- Users turn this to set a bath's temperature and press it to confirm, often with wet or gloved fingers.
- Datum: the panel's front face, on the encoder's axis; heights outward, mm.
- Encoder shaft: 6 across, ending at 17.5. From 7.5 to its end it has a flat that leaves 4.5 across.
- The encoder's neck, 7 across, stands out to 4.5.
- Turning is endless, with 20 detents of 10 N mm. Pressing takes 5 N over 0.5 mm, and the knob must not touch the panel.
- Nearest things on the panel: keys, whose edges lie 25 below the axis, and the screen and lamps, just over 30 to either side.
- It is pushed on once at assembly and must not work loose. No tool should be needed.
- Wiped with detergent or 70% ethanol.
- 2,000 a year.

At 27 mm across, the knob needs only 10 / 13.5 = 0.74 N at its rim to pass a detent, and it leaves over 11 mm to the keys below. Twelve flutes, 0.5 mm deep, give wet fingers a hold.

It is moulded in ABS as a hollow cap with a hub inside, because a solid 27 mm plug would sink and cool slowly. The skirt and top are about 2 mm thick, and the skirt tapers for release. Over the hub's bore, though, a flat top would be 20 - 16.2 = 3.8 mm thick, and would show a sink mark. The top face therefore has a round dimple there, 1.8 mm deep, which leaves 2 mm. It widens from 6 mm across at its floor to 8 mm at its mouth, so that it releases from the mould and a cloth can wipe it out.

The hub has a D-shaped bore, 6.5 mm deep. The shaft's end meets the bottom of it, which holds the skirt 1.3 mm off the panel. Pressed by 0.5 mm, it still clears by 0.8 mm. The hub starts 9.7 mm up inside the skirt, well above the encoder's neck.

Three ribs in the bore, 0.2 mm high and opposite the flat, are crushed as the knob goes on. They take up the shaft's tolerance and grip it without a screw. The thick side of the hub, behind the flat, is cored out to keep its walls near 1 mm.

CAD program (CadQuery, mm):

```python
"""Knob. z = 0 is the skirt's rim, 1.3 mm off the panel's front face; z points outward."""

import math

import cadquery as cq

DRAFT = 1
KNOB_D = 27
KNOB_H = 20
KNOB_WALL = 2
FLUTES = 12
HUB_Z, HUB_DEEP = 9.7, 6.5


def polar(radius, angle):
    return (radius * math.cos(angle), radius * math.sin(angle))


def fluted(radius, flute_at, z):
    """A circle with flutes of radius 8 centred at flute_at, as a wire at height z."""
    step = 2 * math.pi / FLUTES
    half = math.acos((radius**2 + flute_at**2 - 8**2) / (2 * radius * flute_at))
    outline = cq.Workplane("XY", origin=(0, 0, z)).moveTo(*polar(radius, step / 2 - half))
    for i in range(FLUTES):
        mid = (i + 0.5) * step
        outline = outline.threePointArc(
            polar(flute_at - 8, mid), polar(radius, mid + half)
        ).threePointArc(
            polar(radius, mid + step / 2), polar(radius, mid + step - half)
        )
    return outline.close().val()


def turned(*outline):
    """The outline (radius, z), revolved about z."""
    return cq.Workplane("XZ").polyline(outline).close().revolve(360, (0, 0), (0, 1))


ceiling = KNOB_H - KNOB_WALL
knob = cq.Workplane(
    obj=cq.Solid.makeLoft(
        [
            fluted(KNOB_D / 2, KNOB_D / 2 + 7.5, 0),
            fluted(KNOB_D / 2 - 1, KNOB_D / 2 + 6.5, KNOB_H),
        ]
    )
)
knob = knob.cut(turned((KNOB_D / 2 - 2, KNOB_H), (KNOB_D / 2, KNOB_H - 2), (KNOB_D / 2, KNOB_H)))
knob = knob.cut(
    turned(
        (0, 0),
        (KNOB_D / 2 - 2.3, 0),
        (KNOB_D / 2 - 3.2, ceiling),
        (4.9, ceiling),
        (4.7, HUB_Z),
        (0, HUB_Z),
    )
)

# dimple in the top face, which leaves KNOB_WALL over the hub's bore
dimple_z = HUB_Z + HUB_DEEP + KNOB_WALL
knob = knob.cut(turned((0, dimple_z), (3, dimple_z), (4, KNOB_H), (0, KNOB_H)))

# takes a 6 mm shaft with a flat at 4.5
flat_x = math.sqrt(3**2 - 1.5**2)
shaft = (
    cq.Workplane("XY", origin=(0, 0, HUB_Z))
    .moveTo(-flat_x, 1.5)
    .threePointArc((0, -3), (flat_x, 1.5))
    .close()
    .extrude(HUB_DEEP)
)

# crush ribs, 0.2 high
ribs = (
    cq.Workplane("XY", origin=(0, 0, HUB_Z + 1))
    .polarArray(3.2, 210, 60, 3, fill=False)
    .circle(0.4)
    .extrude(HUB_DEEP - 1)
)

# cored behind the flat
core = (
    cq.Workplane("XY", origin=(0, 0, HUB_Z))
    .center(0, 3.05)
    .slot2D(3.6, 1.3)
    .extrude(HUB_DEEP, taper=DRAFT)
)

result = knob.cut(shaft).union(ribs).cut(core)
```
